- An eye on the bow of a 125 kg wheeled robot, for a winch hook or a lashing strap.
- It stands square on the outside of the bow, a 1.5 mm steel sheet that leans forward 23.5 degrees. The middle of its foot is 180 mm above the road.
- Behind the sheet, in line with the eye, ends a 4 mm steel plate about 54 mm tall along the slope.
- The hook's tip is up to 18 mm thick and needs at least 10 mm between eye and bow.
- Worst pull: the robot dragged with locked wheels, 125 × 9.81 × 0.8 = 1.0 kN on one eye, up to 30 degrees to the side.
- Road spray and stones.
- Two per robot, 40 a year.

A flat 4 mm plate of S235 is enough, laser cut and welded on edge to the bow. It then lies in line with the plate behind the sheet, and a straight pull doesn't bend the thin bow.

The hole is 22 mm for the 18 mm hook, with its centre 24 mm out, which leaves 13 mm to the bow. A 40 mm head leaves 9 mm of metal round the hole: 1,000 N over 2 × 9 × 4 mm is 14 MPa.

The side pull decides the foot. At 30 degrees it is 500 N, 35 mm from the bow at the far edge of the hole. A 50 mm foot has 133 mm³, so 131 MPa, and the straight part of the pull adds 4, against a yield of 235. A pull straight to the side would bend it, and the handbook must say so.

The eye is powder coated after welding.

The model, in build123d:

```python
"""Tow eye. For a winch hook or a lashing strap; it stands on the bow, in line with the plate behind the sheet.

Drawn flat: the origin lies in the middle of the foot, x points square out of the bow and y up its slope."""

from build123d import *

PLATE_T = 4
EYE_FOOT = 50
EYE_REACH = 24
EYE_D = 40
EYE_HOLE = 22

with BuildPart() as eye:
    with BuildSketch():
        with Locations((EYE_REACH, 0)):
            Circle(EYE_D / 2)
        Polygon((0, -EYE_FOOT / 2), (EYE_REACH, -EYE_D / 2), (EYE_REACH, EYE_D / 2), (0, EYE_FOOT / 2), align=None)
        with Locations((EYE_REACH, 0)):
            Circle(EYE_HOLE / 2, mode=Mode.SUBTRACT)
    extrude(amount=PLATE_T)

result = eye.part
```
